- Rises in front of a circuit board on a conveyor and stops it, then drops to let it go.
- Datum: the underside of the travelling board. Boards are 1.6 mm thick.
- It mounts on the flat face of a bought cylinder's lifting table, 40 mm wide. The table has two 3.4 mm through holes, 28 mm apart; lowered, they lie 17.4 mm below the datum and the table's top 13.4 mm below. The cylinder's body, which does not move, has its top 24.4 mm below the datum, and the lowered piece must clear it.
- Stroke: exactly 10 mm upward.
- Lowered, it must pass under parts that hang 6 mm below the board.
- Raised, it must stand higher than the board.
- The board arrives at about 0.26 m/s, moving parallel to the table's face, and weighs up to 0.3 kg. Allow 100 N for the knock.
- Board edges are cut glass fibre and abrasive.
- 300 a year.

The stroke leaves a narrow choice of height. Lowered, the tip lies 7.4 mm under the board, which clears 6 mm parts. Raised by 10 mm, it stands 2.6 mm above the board's underside and so 1 mm above its top.

The piece is a flat T, laser-cut from 3 mm stainless 304 and tumbled. Glass fibre would soon groove aluminium at the contact edge, and 304 needs no coating that could wear through.

Its foot is 40 mm wide, like the table, with two M3 threads 28 mm apart; 3 mm gives them six turns, and the screws come through the table from behind. The finger is 12 mm wide and projects only 5 mm from the foot. Raised, the foot stands 2.4 mm under the board's first 14 mm, so taller parts on the underside must keep clear of it there. The board hits it edge-on, where it is strongest: 100 N with a lever of about 3 mm on 3 x 12² / 6 = 72 mm³ is 4 MPa. The tip's corners are rounded by 1 mm.

The part in CadQuery (millimetres):

```python
"""Stop finger, drawn lowered. Heights count from the machine's floor: the board's underside lies at z = 898.4. The table's face is at y = 8.8."""

import cadquery as cq

LIFTER_Y = (3.8, 8.8)
LIFTER_LOW = 875.5
CYLINDER_PLATE_HOLES = [(-14, 881), (14, 881)]  # (x, z)
FINGER = 12
FINGER_TOP = 891


def make_stop_finger():
    ys = (LIFTER_Y[1] - 3, LIFTER_Y[1])
    front = cq.Workplane("XZ", origin=(0, ys[0], 0))
    outline = [
        (20, LIFTER_LOW),
        (20, 886),
        (FINGER / 2, 886),
        (FINGER / 2, FINGER_TOP),
        (-FINGER / 2, FINGER_TOP),
        (-FINGER / 2, 886),
        (-20, 886),
        (-20, LIFTER_LOW),
    ]
    return (
        front.polyline(outline)
        .close()
        .extrude(ys[0] - ys[1])
        .edges("|Y and (not >Z)")
        .fillet(2)
        .edges("|Y and >Z")
        .fillet(1)
        .copyWorkplane(front)
        .pushPoints(CYLINDER_PLATE_HOLES)
        .hole(3)
    )


result = make_stop_finger()
```
